We need the piece that joins a centrifuge motor to its rubber mounts. Take the motor's axis as the datum, x right and y back.

The motor is 80 mm in diameter and stands on the piece. It has M5 threads in its underside at (±20, ±20). Three mounts, 16 mm in diameter, stand below on a 50 mm radius, at 90, 210 and 330 degrees. Their M5 studs rise 10 mm and take locknuts 6.2 mm high.

Motor and rotor weigh 4 kg together; the peak torque is 0.35 N m. The whole group sways on the rubber, so keep clear of a power supply whose face is at x −60.75 and of motor leads that drop at y −52. Rubber insulates, so the motor also needs a place for an M4 earth terminal. Dry, warm air passes. Quantity: 3,000 a year.

A flat plate is enough, because motor and mounts meet it on opposite faces. It is 3 mm galvanised steel, laser cut, with no bends. A 10 mm stud then has room for the plate and a 6.2 mm nut, with 0.8 mm to spare.

The outline is a 120 mm circle, which leaves about 7 mm of metal outside each mount hole. Flats at x ±53 keep it nearly 8 mm from the supply, and one at y −43 leaves 9 mm to the leads.

Mount and motor holes are all 5.5 mm. The earth stud presses into a 4 mm hole at (−26, 45), outside the motor's body. There is also a 24 mm hole in the middle.

Each mount carries 13 N, at most 36 mm from the nearest motor screw. Even if only 20 mm of the width worked, that is 13 × 36 / 30 mm³ = 16 MPa. Tumbling removes the burrs.

CAD program (OpenSCAD, mm):

```openscad
// Motor plate.

$fn = 96;

SIDES = [1, -1];
THICK = 3;
MOUNTS = [for (k = [0:2]) 50 * [cos(90 + 120 * k), sin(90 + 120 * k)]];
MOTOR_SCREWS = [for (a = SIDES, b = SIDES) [a * 20, b * 20]];
EARTHS = [[34, 112], [-34, 112], [-26, 45]]; // earth studs: only the last is in this plate, the first two stand in the machine's base

// flats clear the supply and the motor's leads
module flats() {
    translate([0, 9])
        square([106, 104], center = true);
}

module plate() {
    linear_extrude(THICK)
        difference() {
            intersection() {
                circle(60, $fn = 360);
                flats();
            }
            circle(12);
            for (p = concat(MOUNTS, MOTOR_SCREWS))
                translate(p)
                    circle(2.75);
            translate(EARTHS[2])
                circle(2);
        }
}

plate();
```
